- Catches peroxide solution that leaks from a mist chamber, above live electronics.
- It lies on a flat deck. Datum: the chamber's axis on that deck.
- The chamber is 200 across and stands on six legs on a 182 mm circle, the first at 30 degrees. Each leg has an M4 stud that screws into the deck, and a sealing washer 10 across that needs a flat seat.
- The chamber's underside is 69.5 above the deck, and its lowest fittings hang about 56 above the deck.
- Frame posts leave a radius of 115.
- Hold 0.8 l on level floor, and the chamber's own 0.16 l on a 1:8 ramp.
- A leak sensor, 20 across, lies on its floor.
- 200 a year.

The tray has to reach past the whole chamber, so its floor is 208 mm across and its rim 222, still 4 mm clear of the posts. At 31 mm high with a 3 mm wall, it holds about π × 104.8² × 28 = 0.97 l. On a 1:8 ramp the depth in the middle falls by about 13.5 mm, and almost half a litre still stays in.

That ramp also sets the rim's width. From the chamber's lower edge a drop falls 38.5 mm to the height of the rim and lands 38.5 / 8 = 4.8 mm further out. The rim's inside is 8 mm past the chamber, which leaves 3 mm for half the drop's own width. With a rim 214 mm across it would be only 4 mm past the chamber: the drop would hit the rim and could run off outside.

PVC sheet stands the solution and forms easily. One simple round tool serves 200 a year, and there is no seam to leak. The side flares by 7 mm over its height, so the tray leaves the tool.

The only openings are six 4.5 mm holes for the studs. The legs press their sealing washers onto the floor there, which closes the holes and holds the tray down. The inside corner is kept to 5 mm, because the washers reach out to 96 mm and need flat floor that far.

The part in CadQuery (millimetres):

```python
"""Drip tray. Lies under the whole chamber, whose legs stand in it and hold it down.

Heights count from the ground that the product stands on: the deck under the tray is at z = 360, on the chamber's axis.
"""

import cadquery as cq

WALL = 3
DECK_T = 5
LAMP_DECK_Z = 355  # underside
LAMP_DECK_TOP = LAMP_DECK_Z + DECK_T
FLOOR_PCD = 182
DRIP_TRAY = [(0, LAMP_DECK_TOP), (104, LAMP_DECK_TOP, 8), (111, LAMP_DECK_TOP + 31)]  # 0.97 l; the rim catches the chamber's drops on a 1:8 ramp too
LEAK_Z = LAMP_DECK_TOP + WALL
CLEAR = {3: 3.4, 4: 4.5, 5: 5.5, 6: 6.6, 8: 9}

centre, (foot_r, foot_z, bend), rim = DRIP_TRAY

# A formed round shell, trimmed level at the rim
tray = (
    cq.Workplane("XZ")
    .polyline([centre, (foot_r, foot_z), rim, (0, rim[1])])
    .close()
    .revolve(360, (0, 0), (0, 1))
    .faces("<Z")
    .edges()
    .fillet(bend)
    .faces(">Z")
    .shell(-WALL)
)

# Floor bolts
result = (
    tray.copyWorkplane(cq.Workplane("XY", origin=(0, 0, LEAK_Z)))
    .polarArray(FLOOR_PCD / 2, 0, 360, 6)
    .hole(CLEAR[4], WALL)
)
```
